- One of two long members of a spraying drone's frame, between the front and rear beams.
- Datum: the rail's middle; x outward, y rearward, z up.
- End beams: shoulders at y ±231, spigots 25.2 × 55.2 mm and 57 mm long, hollow from the −x side as far as x −1 within z ±23.6. Their M5 threads face outward at y ±186 and ±218, z ±16.
- Tank guides stand on z 30, at x −3, y −135 and 14, each with M4 screws 22 mm before and behind. An M5 tank screw rises through each centre and may stray 2 mm.
- Battery guide on x −15: M4 at y 111 and 207, z ±19.
- Arm clips on x 15: M4 at (y, z) (−89, −10), (−98, 15), (89, 10), (98, −15).
- Each end's rotor lifts up to 332 N at y ±692.
- Outdoors, with spray and wash water. 300 a year.

A straight member with flat faces on all sides is a box section, sawn to 462 mm and drilled. I take 30 × 60 × 2 mm in 6063-T6, which leaves 26 × 56 mm inside for the spigots and their epoxy.

Bending is worst at the rear tank foot: at most 332 N × 678 mm = 225 N m. The tank screw's holes there leave a section modulus of 4.2 cm³, so the stress is 54 MPa.

Those holes are 9 mm in the top and bottom walls, which gives a 5 mm screw its 2 mm of stray each way. The eight beam screws pass 5.5 mm holes in the outer wall only.

A 2 mm wall holds fewer than three turns of M4 thread. The guides and clips therefore screw into rivet nuts, in twelve 6 mm holes.

CAD program (OpenSCAD, mm):

```openscad
// Side rail A.

$fn = 96;
eps = 0.01;

PIVOT_Y = 274;
ARM_ANGLE = 40;
HINGE_ROLL = 23;
FOLD = 123;  // front arms fold back and up, rear arms forward and down
RAIL_X = 185;
RAIL_W = 30;
RAIL_H = 60;
RAIL_WALL = 2;
RAIL_HALF = 231;
RAIL_SCREW_Y = [186, 218];
RAIL_SCREW_Z = 16;
RAIL_SCREW_HOLE = 5.5;
RAIL_NUT_D = 6;
CLIP_REACH = 170;
CLIP_SCREWS = [-70, -44];
CLIP_SCREW_SHIFT = 2;
CLIP_SET = 0.16;  // degrees by which the slanting tube stops short of the clip's centre
TANK_GUIDE_X = 182;
TANK_GUIDE_Y = [-135, 14];
TANK_GUIDE_SCREW = 22;
TANK_PLAY = 2;  // each foot may stray so far with moulding and heat
TANK_SCREW_HOLE = 5 + 2 * TANK_PLAY;
BATTERY_Y = 159;
BATTERY_GUIDE_SCREWS = [48, 19];
BOTH = [1, -1];

// The folded front tube's direction, seen from the rail's side
fold_angle = FOLD + CLIP_SET;
tube_y = sin(fold_angle) * cos(ARM_ANGLE) * cos(HINGE_ROLL) - cos(fold_angle) * sin(ARM_ANGLE);
tube_z = sin(fold_angle) * sin(HINGE_ROLL);
tube_slant = atan2(tube_z, tube_y);
clip_along = CLIP_REACH * norm([tube_y, tube_z]) + CLIP_SCREW_SHIFT;

// A hole through one wall, down from the origin
module bore(d) {
    translate([0, 0, -RAIL_WALL - 1])
        cylinder(d = d, h = RAIL_WALL + 1 + eps);
}

module tube() {
    rotate([90, 0, 0])
        linear_extrude(height = 2 * RAIL_HALF, center = true)
            difference() {
                offset(r = RAIL_WALL)
                    square([RAIL_W - 2 * RAIL_WALL, RAIL_H - 2 * RAIL_WALL], center = true);
                square([RAIL_W - 2 * RAIL_WALL, RAIL_H - 2 * RAIL_WALL], center = true);
            }
}

module rail_screw_holes() {
    for (sy = BOTH, y = RAIL_SCREW_Y, sz = BOTH)
        translate([RAIL_W / 2, sy * y, sz * RAIL_SCREW_Z])
            rotate([0, 90, 0])
                bore(RAIL_SCREW_HOLE);
}

// In line with the folded tubes; the rear clip is the front one turned over
module clip_nut_holes() {
    for (turn = [0, 180], z = CLIP_SCREWS)
        rotate([turn, 0, 0])
            translate([RAIL_W / 2, -PIVOT_Y, 0])
                rotate([tube_slant, 0, 0])
                    translate([0, clip_along, z])
                        rotate([0, 90, 0])
                            bore(RAIL_NUT_D);
}

module tank_holes() {
    for (y = TANK_GUIDE_Y)
        translate([TANK_GUIDE_X - RAIL_X, y, 0]) {
            for (s = BOTH)
                translate([0, s * TANK_GUIDE_SCREW, RAIL_H / 2])
                    bore(RAIL_NUT_D);
            for (turn = [0, 180])
                rotate([turn, 0, 0])
                    translate([0, 0, RAIL_H / 2])
                        bore(TANK_SCREW_HOLE);
        }
}

module battery_nut_holes() {
    for (sy = BOTH, sz = BOTH)
        translate([-RAIL_W / 2, BATTERY_Y + sy * BATTERY_GUIDE_SCREWS[0], sz * BATTERY_GUIDE_SCREWS[1]])
            rotate([0, -90, 0])
                bore(RAIL_NUT_D);
}

module side_rail_a() {
    difference() {
        tube();
        rail_screw_holes();
        clip_nut_holes();
        tank_holes();
        battery_nut_holes();
    }
}

side_rail_a();
```
